This is the rear right leg of a welded gantry frame in a paint booth. It also carries two electrical boxes. Heights are from the leg's lower end.

- Below: a 100 x 100 mm foot plate, welded on.
- Top, at 1,100 mm: a side beam 100 mm wide, welded on.
- Front face: a 100 x 100 mm rail joins at 310 to 410 mm.
- Outer (right) face: two boxes centred at 540 and 980 mm. Each takes four M5 screws, 60 mm apart across and 140 mm in height.
- Front face, at 720 mm on the centre line: an M5 earth screw.

Load: 3.5 kN down, and 350 N sideways at the top when the bridge brakes. Paint mist and water are present. We need 60 a year.

The neighbours are 100 mm wide, so a 100 x 100 mm square tube meets them flush and gives the boxes a flat face. It is S235, sawn to 1,100 mm, drilled, and painted with the frame. The earth screw's thread and a 12 mm spot round it are masked from the paint, so that the lug seats on bare steel.

The wall is 5 mm. Downward stress stays under 2 MPa. The sideways load bends the 690 mm above the rail with 350 x 0.69 = 242 N m; over about 55,000 mm³ that is 4 MPa, and the top moves less than 0.1 mm. The wall is therefore set by the screws: it gives M5 threads one diameter of depth, so the boxes need no inserts.

Eight M5 holes sit in the outer face and one in the front face. A 6.5 mm vent hole sits in the rear face, 40 mm up.

The part in CadQuery (millimetres):

```python
"""Panel leg."""

import cadquery as cq

SIDES = (-1, 1)
TUBE, TUBE_WALL, TUBE_R = 100, 5, 8
FOOT_Z, FOOT_PLATE_T = 60, 20
BEAM_H = 80
BEAM_TOP = 1260
LEG_L = BEAM_TOP - BEAM_H - FOOT_Z - FOOT_PLATE_T
VENT = 6.5
BOX_Z = {"arm": 620, "gantry": 1060}
BOX_HOLES = (60, 140)
FRAME_EARTH_Z = 800


def pattern(pitches, centre=(0, 0)):
    """The corners of a rectangle of holes; a pitch of 0 makes it a pair."""
    return sorted({(centre[0] + a * pitches[0] / 2, centre[1] + b * pitches[1] / 2) for a in SIDES for b in SIDES})


def box_tube(w, h, wall, r, length):
    bore = cq.Workplane("XY").rect(w - 2 * wall, h - 2 * wall).extrude(length).edges("|Z").fillet(r - wall)
    return cq.Workplane("XY").rect(w, h).extrude(length).edges("|Z").fillet(r).cut(bore)


leg_z = FOOT_Z + FOOT_PLATE_T
screws = [(0, FRAME_EARTH_Z - leg_z)]
side_screws = [hole for z in BOX_Z.values() for hole in pattern(BOX_HOLES, (0, z - leg_z))]

result = (
    box_tube(TUBE, TUBE, TUBE_WALL, TUBE_R, LEG_L)
    .copyWorkplane(cq.Workplane("ZX", origin=(0, TUBE / 2, 0)))
    .pushPoints([(40, 0)])
    .hole(VENT, TUBE_WALL)
    .copyWorkplane(cq.Workplane("XZ", origin=(0, -TUBE / 2, 0)))
    .pushPoints(screws)
    .hole(5, TUBE_WALL)
    .copyWorkplane(cq.Workplane("YZ", origin=(TUBE / 2, 0, 0)))
    .pushPoints(side_screws)
    .hole(5, TUBE_WALL)
)
```
